A talking toy robot has a 50 mm loudspeaker of 37 g in its back, lying on a 1.5 mm foam ring that must stay squeezed to 1 mm all round, so that nothing buzzes and the speaker keeps its place when the robot is knocked over. The part that holds it, one per robot and 100,000 a year, bears on the back of the speaker's rim, which is 3 mm wide. That face is level with the ends of two bosses, 5.5 mm across, 31 mm above and below the speaker's axis, with pilot holes for 2.6 by 8 mm tapping screws; inside the rim the basket starts at 43.4 mm across and narrows toward the rear. A collar on the body, 52.6 mm outside, keeps the speaker from sliding sideways; it ends 0.3 mm lower than the bosses.

The foam needs even pressure, so I use a full ring; two separate clips would press only at two spots. Rim and bosses lie in one plane, so the ring can be flat, 2 mm thick throughout. That leaves 6 mm of each screw in its boss.

It is 53 mm outside and 44.8 mm inside. It covers 2.6 mm of the rim and clears the basket by 0.7 mm. Two ears, 7 mm wide, carry 2.9 mm holes out to the bosses.

Moulded in ABS, the whole shape lies in one half of a plain two-plate mould, with no slides.

CAD program (OpenSCAD, mm):

```openscad
// Speaker clamp. A ring that bears on the speaker's rim; z = 0 lies on its bosses.

$fn = 180;

WALL = 2;  // thickness of the clamp
CLEAR = 2.9;
SPEAKER_D = 50;
SPEAKER_RIM = 3;
SPEAKER_SCREW = 31;

module at_screws() {
    for (y = [SPEAKER_SCREW, -SPEAKER_SCREW])
        translate([0, y]) children();
}

module clamp() {
    translate([0, 0, -WALL])
        linear_extrude(WALL)
            difference() {
                union() {
                    circle(SPEAKER_D / 2 + 1.5);
                    hull() at_screws() circle(d = 7);
                }
                circle(SPEAKER_D / 2 - SPEAKER_RIM + 0.4);
                at_screws() circle(CLEAR / 2);
            }
}

clamp();
```
